- Steers a heavy drive wheel by rolling round a fixed toothed ring.
- Datum: the gearbox shaft's axis; heights from the shaft's collar (45 diameter).
- Ring: module 4.5, 88 teeth, 20°, centre distance 243; teeth from 16 to 58 high.
- Shaft: 32 k6, 55 long, key 10 × 8 × 50, M10 thread in its end.
- The gearbox is closed behind its shaft: any fitting force goes through its bearings, rated for 9 kN sideways.
- A fixed block, up to 11 high, comes within 49 of the axis. The vehicle's deck is at 68.
- 172 N m, 344 at the peak, in both directions.
- Greased, open to dust; 300 a year.

The centre distance leaves a 90 mm pitch circle, so 20 teeth. They measure 99 mm over the tips and would touch the block by 0.5 mm. The teeth therefore start at 18 mm, above a 55 mm hub that passes it, and are 38 mm wide, wholly within the ring's.

At the peak 344 / 0.045 = 7.6 kN acts on a tooth: 7,640 / (38 × 4.5 × 0.32) = 140 MPa. 42CrMo4 with induction-hardened teeth carries that. The blank is turned and the teeth are milled, with fully round roots.

A press fit would load the gearbox's bearings, so the bore is ground to F7 and slides on. The key drives: 344,000 / 16 / (40 × 3) = 179 MPa on its flank at the peak.

The pinion is 56 mm long on a 55 mm shaft. A washer under the end screw thus bears on the pinion and clamps it against the collar.

The model, in CadQuery:

```python
"""Steering pinion."""

from math import acos, atan, cos, degrees, pi, radians, sin, sqrt, tan
import cadquery as cq


class Gear:
    def __init__(self, module, teeth, shift, backlash):
        self.module = module
        self.teeth = teeth
        self.shift = shift
        self.backlash = backlash


pressure_angle = 20
pinion_gear = Gear(4.5, 20, 0, 0.2)


def gear_d(gear, modules=0):
    """The diameter so many modules outside the datum line: 1 is the tip, -1.25 the root."""
    return gear.module * (gear.teeth + 2 * (gear.shift + modules))


def polar(radius, angle):
    return radius * cos(radians(angle)), radius * sin(radians(angle))


lead_in, edge_break = 1, 0.5
gearbox_shaft_d = 32
gearbox_keyway_to = 19.3
gearbox_key_w = 10
pinion_hub_d, pinion_hub_l, pinion_face = 55, 18, 38
pinion_bore = gearbox_shaft_d + 0.04


def chamfered(corners):
    """A closed run of corners (diameter, z) or (diameter, z, chamfer), as points (radius, z)."""
    points = []
    for k, (d, z, *size) in enumerate(corners):
        here = cq.Vector(d / 2, z)
        beside = [cq.Vector(corner[0] / 2, corner[1]) for corner in (corners[k - 1], corners[(k + 1) % len(corners)])]
        points += [here + (other - here).normalized() * size[0] for other in beside] if size else [here]
    return [(point.x, point.y) for point in points]


def half_section(outside, inside):
    """The sketch of a turned piece, from its outside and its bore, both with z rising."""
    return cq.Workplane("XZ").polyline(chamfered(outside + inside[::-1])).close()


def flank(gear, root_d, tip_d, steps=5):
    """One involute flank from root to tip: radius, and angle from the tooth's middle."""
    base_r = gear.module * gear.teeth / 2 * cos(radians(pressure_angle))
    thickness = gear.module * (pi / 2 + 2 * gear.shift * tan(radians(pressure_angle))) - gear.backlash
    at_base = thickness / (gear.module * gear.teeth) + tan(radians(pressure_angle)) - radians(pressure_angle)
    first, last = (tan(acos(min(1, 2 * base_r / d))) for d in (root_d, tip_d))
    rolls = [first + (last - first) * k / steps for k in range(steps + 1)]
    involute = [(base_r * sqrt(1 + roll ** 2), degrees(at_base - roll + atan(roll))) for roll in rolls]
    return [(root_d / 2, involute[0][1])] + involute if root_d < 2 * base_r else involute


def milled_gap(gear):
    """Half of a gap about +x: its flank from the root outward, and the middle and radius of its full round root."""
    root_r = gear_d(gear, -1.25) / 2
    side = [(r, 180 / gear.teeth - angle) for r, angle in flank(gear, 2 * root_r, gear_d(gear, 1.1), 4)]
    half = radians(side[0][1])
    middle = root_r / (1 - sin(half))
    return [polar(middle * cos(half), side[0][1])] + [polar(*point) for point in side[1:]], middle, middle * sin(half)


def milled_gaps(gear, length):
    """The shop has no hob of the slewing ring's module, so an end mill cuts these gaps; their roots are round"""
    points, middle, root_round = milled_gap(gear)
    mirrored = [(x, -y) for x, y in points]
    one = (
        cq.Workplane("XY")
        .moveTo(*points[0])
        .lineTo(*points[1])
        .spline(points[2:], includeCurrent=True)
        .lineTo(points[-1][0] + gear.module, 0)
        .lineTo(*mirrored[-1])
        .spline(mirrored[-2:0:-1], includeCurrent=True)
        .lineTo(*mirrored[0])
        .threePointArc((middle - root_round, 0), points[0])
        .close()
        .extrude(length)
        .val()
    )
    return (
        cq.Workplane("XY")
        .polarArray(0, 180 / gear.teeth, 360, gear.teeth)
        .eachpoint(lambda place: one.moved(place))
    )


pinion_l = pinion_hub_l + pinion_face
pinion_outside = [(pinion_hub_d, 0, edge_break), (pinion_hub_d, pinion_hub_l), (gear_d(pinion_gear, 1), pinion_hub_l, lead_in),
                  (gear_d(pinion_gear, 1), pinion_l, lead_in)]
pinion_inside = [(pinion_bore, 0, lead_in), (pinion_bore, pinion_l, edge_break)]

keyway = cq.Workplane("XY").box(gearbox_keyway_to, gearbox_key_w, pinion_l, centered=(False, True, False))

pinion = (
    half_section(pinion_outside, pinion_inside)
    .revolve(360, (0, 0), (0, 1))
    .cut(milled_gaps(pinion_gear, pinion_l))
    .cut(keyway)
)

result = pinion
```
